Please design the rear cover of a robot's knee drive. It closes the housing, holds the driver board and carries the ball bearing for the second arm of the knee's fork.

Take the joint face toward the motor as zero and measure backwards. The drive is 98 mm across. The motor's hub has a rim 84.95 mm across that stands 2 mm behind this face; it centres the cover, and the board rests on it. The board is 84.9 mm across, its back is at 3.6 mm, and a 1.5 mm silicone cord must press on its edge, squeezed to 1.2 mm. A connector on the board, 16 mm wide, runs from 35.5 mm radius out to 48 mm and reaches 7.8 mm back.

The bearing is 15 x 24 x 5 and lies from 9 to 14 mm; the arm's inner face is at 9.5 mm. It takes 550 N radially and no thrust. The housing offers three M3 threads on a 91.5 mm circle, one opposite the connector and two 60° either side of it. Its six M4 threads on that circle must stay reachable. Yearly need: 400.

The board and the bearing must both run true to the drive's axis, so I turn cover and spigot in one piece from 6061 bar, then notch and drill it.

The cover is 8 mm deep with a 2 mm floor. Its 85 mm bore slips over the hub's rim and centres the board, and a ledge at 4.8 mm squeezes the cord to 1.2 mm. The connector reaches almost to the back face, so a notch 16.6 mm wide goes right through.

The bearing sits on a 15 mm journal. A collar 17.45 mm across and 1 mm high meets only the inner ring and keeps the outer one off the floor. With the bearing this close, 550 N acts 3.5 mm from the floor, a moment of just 1.9 N m.

Three slots 3.2 mm deep, open to the cover's outside, sink the M3 cap heads below the back face. Six 4.5 mm holes keep the M4 threads reachable.

CAD program (OpenSCAD, mm):

```openscad
// Large idler cover. z = 0 is the drive's output face: the joint face lies at z = -50, the back toward -Z and the connector toward +Y.

$fn = 96;
eps = 0.01;

clear_screw = 4.5;     // M4
clear_lid_screw = 3.4; // M3
seat_lid_screw = 6.4;  // counterbores
slip = 0.05;
race = 0.01;
lead_in = 0.3;

length = 58;
floor = 2;
idler = [15, 24, 5];   // bore, outside diameter, width
lid_seat = 3.2;
socket = 16;
d = 98;
bore = 85;
circle = 91.5;

cover_room = 6;
board_gap = 2;
board = 1.6;
board_ledge = 1.5;
cushion = [1.5, 1.2];  // cord, and its squeezed height
socket_in = 7;
idler_step = [2.5, 1];

front = floor + cover_room - length;
back = -length;
board_back = front - board_gap - board;
ledge = board_back - cushion[1];
rim = bore / 2 - board_ledge;
step = back - idler_step[1];
tip = step - idler[2];
journal = (idler[0] + race / 2) / 2;
collar = (idler[0] + idler_step[0] - slip) / 2;

module ring_of(angles) {
    for (a = angles)
        rotate([0, 0, a]) translate([circle / 2, 0, 0]) children();
}

module mount_screws() {
    ring_of([0:60:300]) children();
}

module lid_screws() {
    ring_of([30:120:270]) children();
}

// Through the cover, from back to front.
module hole(d) {
    translate([0, 0, back - eps])
        cylinder(d = d, h = front - back + 2 * eps);
}

// A rectangle by its sides, with round corners.
module slab(x0, x1, y0, y1, r) {
    translate([x0 + r, y0 + r])
        offset(r = r) square([x1 - x0 - 2 * r, y1 - y0 - 2 * r]);
}

module socket_plan(gap = 0) {
    slab(-socket / 2 - gap, socket / 2 + gap, bore / 2 - socket_in - gap, d, 2.4 + gap);
}

// Cover with the idler's journal on its back.
module body() {
    rotate_extrude($fn = 360)
        polygon([
            [0, back + floor],
            [rim, back + floor],
            [rim, ledge],
            [bore / 2, ledge],
            [bore / 2, front - lead_in],
            [bore / 2 + lead_in, front],
            [d / 2 - lead_in, front],
            [d / 2, front - lead_in],
            [d / 2, back + lead_in],
            [d / 2 - lead_in, back],
            [collar, back],
            [collar, step],
            [journal, step],
            [journal, tip + lead_in],
            [journal - lead_in, tip],
            [0, tip]
        ]);
}

difference() {
    body();

    mount_screws() hole(clear_screw);
    lid_screws() hole(clear_lid_screw);

    // Screw seats, open to the outside
    lid_screws()
        translate([0, 0, back - eps])
            linear_extrude(lid_seat + eps)
                hull()
                    for (x = [0, 10])
                        translate([x, 0]) circle(d = seat_lid_screw);

    translate([0, 0, back - eps])
        linear_extrude(front - back + 2 * eps)
            socket_plan(0.3);
}
```
